Clamp-on nozzles are carried by this piece on the front of a hot air gun's barrel, which is 32 mm across; it must come off by hand. Measured forwards from the barrel's end, a nozzle's cup has a 22 mm seat, starts at 11 mm and seals with its floor at 30.2; its slit band grips over the first 10 mm. Between barrel and this piece lies a felt ring, 30 x 20 and 1 mm thick, to be pressed down by 0.3. On the left and right, a 0.8 mm wire loop, 6.6 mm wide inside, hooks on with its wire 5.3 mm behind the barrel's end and 17.9 from the axis, and pulls backwards with about 24 N, at most 42. Air passes at up to 450 °C, the nozzle's tip at 57 mm may be pushed sideways with 15 N, and 3,000 are made a year.

Everything here is round and thin, so at this volume I have it deep drawn as one stepped cup from 0.6 mm stainless 304. Turned from bar, nearly all of the metal would end as chips.

The wide end has a bore of 32.4 mm and slips 4.5 mm over the barrel, which gives a sideways push a socket to bear on. The step stops 0.7 mm from the barrel's end and so presses the 1 mm felt by 0.3.

The spigot is 22 mm across where the nozzle's band grips. Beyond that it is 0.1 mm smaller a side, so that a cup that isn't quite round still goes home. Its end turns in to a 12 mm hole, and this flat lip seals on the cup's floor.

The rim's flange is trimmed to two ears, 4 mm wide, which leaves 1.3 mm each side in the loops. They lean 15° forwards, so the wire slides into their root and can't slip off under tension.

CAD program (CadQuery, mm):

```python
"""Adapter. y runs forwards along the barrel's axis; the barrel's end lies at y = 81."""

import math
import cadquery as cq

SKIN = 0.8
THIN = 0.6
SEAL_T = 1
SEAL_SQUEEZE = 0.3
BARREL_D = 32
BARREL_FRONT = 81
BARREL_R = BARREL_D / 2
EAR_W, EAR_Y, EAR_L, EAR_HOOK = 4, 74.5, 4.5, 15
NOZZLE_Y = 92
NOZZLE_L = 20
SPIGOT_D, SPIGOT_END, SPIGOT_HOLE = 22, NOZZLE_Y + NOZZLE_L - SKIN, 12  # the usual 22 mm seat of clamp-on nozzles; its end seals on the cup's floor
SLIT_Y = 10
SPIGOT_EASE = 0.1
CLAMP_W = 8


def polar(r, angle, at=(0, 0)):
    return at[0] + r * math.cos(math.radians(angle)), at[1] + r * math.sin(math.radians(angle))


def across(y):
    """The workplane square to y: its x is x, its y is z, and it faces backwards, to -y."""
    return cq.Workplane("XZ", origin=(0, y, 0))


def beside(points, radius, offset):
    """The points of a line to the left of a middle line: its start, three points on each bend, its end."""
    headings = [math.degrees(math.atan2(b[1] - a[1], b[0] - a[0])) for a, b in zip(points, points[1:])]
    line = [polar(offset, headings[0] + 90, points[0])]
    for corner, h0, h1 in zip(points[1:], headings, headings[1:]):
        r = math.copysign(radius, h1 - h0)  # positive where the line turns left
        tangent = polar(-r * math.tan(math.radians(h1 - h0) / 2), h0, corner)
        centre = polar(r, h0 + 90, tangent)
        line += [polar(offset - r, h + 90, centre) for h in (h0, (h0 + h1) / 2, h1)]
    return line + [polar(offset, headings[-1] + 90, points[-1])]


def folded(points, t):
    """The section of sheet t thick along a middle line; bends have an inside radius of 2 t."""
    left = beside(points, 2.5 * t, t / 2)
    right = beside(points, 2.5 * t, -t / 2)[::-1]
    section = cq.Workplane("XY").moveTo(*right[-1])
    for side in (left, right):
        section = section.lineTo(*side[0])
        for i in range(1, len(side) - 1, 3):
            section = section.lineTo(*side[i]).threePointArc(side[i + 1], side[i + 2])
        section = section.lineTo(*side[-1])
    return section.close()


def drawn(points, t):
    """A drawn cup about y, from the middle line (r, y) of its wall; inside radii are 2 t."""
    return folded(points, t).revolve(360, (0, 0, 0), (0, 1, 0))


RIM_R = BARREL_R + 0.2 + THIN / 2
SPIGOT_R = SPIGOT_D / 2 - THIN / 2
STEP_Y = BARREL_FRONT + SEAL_T - SEAL_SQUEEZE + THIN / 2
ADAPTER = [(SPIGOT_HOLE / 2, SPIGOT_END - THIN / 2), (SPIGOT_R - SPIGOT_EASE, SPIGOT_END - THIN / 2), (SPIGOT_R - SPIGOT_EASE, NOZZLE_Y + SLIT_Y), (SPIGOT_R, NOZZLE_Y + CLAMP_W),
           (SPIGOT_R, STEP_Y), (RIM_R, STEP_Y), (RIM_R, EAR_Y), polar(EAR_L, EAR_HOOK, (RIM_R, EAR_Y))]
EAR_ROOT = EAR_Y + 2.5 * THIN * math.tan(math.radians(45 + EAR_HOOK / 2))

# the flange is trimmed to two ears
ears = across(EAR_ROOT).rect(4 * RIM_R, EAR_W).extrude(EAR_L)
trim = across(EAR_ROOT).circle(2 * RIM_R).extrude(EAR_L).cut(ears)

result = drawn(ADAPTER, THIN).cut(trim)
```
